A camera gimbal's roll motor hangs from a plate under a drone, and this bracket joins the two. The datum is the centre of the bracket's seat, which looks forward and carries the motor. The motor is 28 mm across, with M3 threads on a diagonal cross of 16 and 19 mm. The plate's underside lies 68 mm higher, with 3.2 mm holes 7 mm to each side, 13 and 25 mm ahead; the screws come down from above.

A 3 mm steel pin must point forward, 18 mm from the axis and 32 degrees to port of straight up, to stop the roll. The motor, arm and camera weigh 0.2 kg, centred 50 mm ahead, and a hard landing loads them at 72 m/s². Three cables run down to the motors and the camera's sensor and need tying. We make 3,000 a year.

A right angle of sheet joins a level plate to an upright motor. At 3,000 a year, laser cutting and one bend cost less than a mould, and 5052 aluminium bends without cracking. The sheet is 3.04 mm thick and 28 mm wide, as wide as the motor, with an inside bend of 3.2 mm.

The flange reaches 30 mm forward, over the motor. Its four holes are tapped M3, so the screws need no nuts. The lower end is rounded about the motor's axis and drilled for its four screws. The stop pin is pressed into a hole reamed to 2.98 mm.

A window of 38 x 16 mm lightens the upright and leaves a 6 mm bar on each side, round which the cables are tied. On landing, 0.2 kg x 72 m/s² x 50 mm gives 720 N mm. The two bars carry that at about 39 MPa, a fifth of the sheet's yield strength.

CAD program (FreeCAD, mm):

```python
"""Hanger. The roll motor's seat lies at the origin and faces -y."""

import math
import FreeCAD as App
import Part
from FreeCAD import Vector

RAIL_Z = 146
MOUNT_DROP = 23
LAMINATE_T = 2
SLUNG_Z = RAIL_Z - MOUNT_DROP - LAMINATE_T
CLEAR = {2: 2.2, 2.5: 2.7, 3: 3.2}  # clearance holes by thread
DOWEL_FIT = 0.02  # dowel holes are reamed so much under
MOTOR_HOLES = [(r * math.cos(math.radians(a)), r * math.sin(math.radians(a))) for r, a in ((8, 45), (9.5, 135), (8, 225), (9.5, 315))]  # the motor's M3 cross, 16 x 19
GIMBAL_Z = 66
BRACKET_T = 3.04
BRACKET_BEND = 3.2
BRACKET_W = 28
HANGER_REACH = 30
WIRE_HOLE = 6
HANGER_WINDOW = (38, 16)
HANGER_WINDOW_Z = 35
STOP_R = 18
STOP_WAY = 32
STOP_D = 3
DAMPER_H = 11
FLOAT_Z = SLUNG_Z + LAMINATE_T + DAMPER_H
HANGER_SCREWS = [(x, y) for x in (-7, 7) for y in (-13, -25)]  # from the roll motor's seat


def polar(r, angle, across=0):
    a = math.radians(angle)
    return r * math.cos(a) - across * math.sin(a), r * math.sin(a) + across * math.cos(a)


ROLL_STOP = polar(STOP_R, 90 - STOP_WAY)


def bent_section(first, second):
    """A right angle of bracket sheet: the inside corner lies at the origin, the legs reach to -first along y and -second along z."""
    t, b = BRACKET_T, BRACKET_BEND
    inner = b * math.sqrt(0.5) - b
    outer = (b + t) * math.sqrt(0.5) - b
    return Part.Face(Part.Wire([
        Part.LineSegment(Vector(0, -first, 0), Vector(0, -b, 0)).toShape(),
        Part.Arc(Vector(0, -b, 0), Vector(0, inner, inner), Vector(0, 0, -b)).toShape(),
        Part.LineSegment(Vector(0, 0, -b), Vector(0, 0, -second)).toShape(),
        Part.LineSegment(Vector(0, 0, -second), Vector(0, t, -second)).toShape(),
        Part.LineSegment(Vector(0, t, -second), Vector(0, t, -b)).toShape(),
        Part.Arc(Vector(0, t, -b), Vector(0, outer, outer), Vector(0, -b, t)).toShape(),
        Part.LineSegment(Vector(0, -b, t), Vector(0, -first, t)).toShape(),
        Part.LineSegment(Vector(0, -first, t), Vector(0, -first, 0)).toShape(),
    ]))


def round_end(r):
    """The half disc that ends a bracket round a motor's axis."""
    return Part.Face(Part.Wire([
        Part.Arc(Vector(-r, 0, 0), Vector(0, 0, -r), Vector(r, 0, 0)).toShape(),
        Part.LineSegment(Vector(r, 0, 0), Vector(-r, 0, 0)).toShape(),
    ])).extrude(Vector(0, BRACKET_T, 0))


def slot(length, width, z):
    """An upright slot through the bracket's sheet, with its middle at height z."""
    r = width / 2
    low, high = z - length / 2 + r, z + length / 2 - r
    return Part.Face(Part.Wire([
        Part.LineSegment(Vector(r, 0, low), Vector(r, 0, high)).toShape(),
        Part.Arc(Vector(r, 0, high), Vector(0, 0, high + r), Vector(-r, 0, high)).toShape(),
        Part.LineSegment(Vector(-r, 0, high), Vector(-r, 0, low)).toShape(),
        Part.Arc(Vector(-r, 0, low), Vector(0, 0, low - r), Vector(r, 0, low)).toShape(),
    ])).extrude(Vector(0, BRACKET_T, 0))


def hole(x, z, d):
    return Part.makeCylinder(d / 2, BRACKET_T, Vector(x, 0, z), Vector(0, 1, 0))


HANGER_H = FLOAT_Z - GIMBAL_Z

hanger = bent_section(HANGER_REACH, HANGER_H - BRACKET_T).extrude(Vector(BRACKET_W, 0, 0))
hanger.translate(Vector(-BRACKET_W / 2, 0, HANGER_H - BRACKET_T))
hanger = hanger.fuse(round_end(BRACKET_W / 2)).removeSplitter()

cuts = [hole(x, z, CLEAR[3]) for x, z in MOTOR_HOLES]
cuts.append(hole(0, 0, WIRE_HOLE))
cuts.append(slot(*HANGER_WINDOW, HANGER_WINDOW_Z))
cuts.append(hole(*ROLL_STOP, STOP_D - DOWEL_FIT))
cuts += [Part.makeCylinder(3 / 2, BRACKET_T, Vector(x, y, HANGER_H - BRACKET_T)) for x, y in HANGER_SCREWS]

result = hanger.cut(cuts)
Part.show(result)
```
